At the output end of a small motor, a 0.97 mm hardened shaft runs at up to 19,000 rpm, never gets oiled again, and loads its bearing with 0.45 N in normal work and 2.6 N at stall. Taking the outer face of the motor's can as zero, the can's end is 0.5 mm thick with a 4.0 mm hole; inside, the rotor's 2.2 mm thrust washer floats about a place 1.0 mm deep, and two 2.1 mm screw collars stand 3.8 mm either side of the shaft. Outside, a gearbox plate 0.8 mm thick, with a 4.03 mm hole, has to be centred on the shaft, and the pinion starts at 0.85 mm; we build 200,000 motors a year.

With no oiling in service, I use bronze pressed from powder, sintered and soaked in oil. Over a 1.0 mm bore 1.5 mm long, 0.45 N is 0.3 MPa. At 0.97 m/s that makes 0.3 MPa m/s, far below what such bronze carries.

The bearing can also centre the gearbox, which saves a separate spigot. Its 4.02 mm body is pressed through the can's hole 0.02 tight and stands 0.6 mm out, where the gearbox plate fits over it with 0.01 of play. Bore and outside are sized together after sintering, so the gearbox sits true to the shaft.

A flange 4.8 mm across and 0.4 thick stops against the inside of the can, 0.35 mm clear of the screw collars. It also gives the thrust washer its running face, 0.1 mm away. The inner end of the bore has a lead-in for the shaft.

The model, in FreeCAD:

```python
"""Front bearing. Flanged, and pressed through the can's end from inside; the can's outer face is at z = 0."""

import FreeCAD as App
import Part
from FreeCAD import Vector

TIGHT = 0.02  # interference of the bearing's body in the can's hole
LEAD_IN = 0.1
CAN_T = 0.5
BOSS_D, BOSS_H = 4, 0.6  # the front bearing stands out of the can and centres the gearbox
BOSS_FLANGE_D, BOSS_FLANGE_T = 4.8, 0.4  # it stops on the inside of the can's end
FRONT_BEARING_Z = -CAN_T - BOSS_FLANGE_T
ROTOR_SHAFT = 1


def half_section(points):
    """A closed half section of (radius, z), to revolve about z."""
    corners = [Vector(radius, 0, z) for radius, z in points]
    return Part.Face(Part.makePolygon(corners + corners[:1]))


r, bore, flange = (BOSS_D + TIGHT) / 2, ROTOR_SHAFT / 2, BOSS_FLANGE_D / 2
bearing = half_section([(bore, FRONT_BEARING_Z + LEAD_IN), (bore + LEAD_IN, FRONT_BEARING_Z), (flange, FRONT_BEARING_Z), (flange, -CAN_T), (r, -CAN_T),
                        (r, BOSS_H - LEAD_IN), (r - LEAD_IN, BOSS_H), (bore, BOSS_H)]).revolve(Vector(0, 0, 0), Vector(0, 0, 1), 360)

result = bearing
Part.show(result)
```
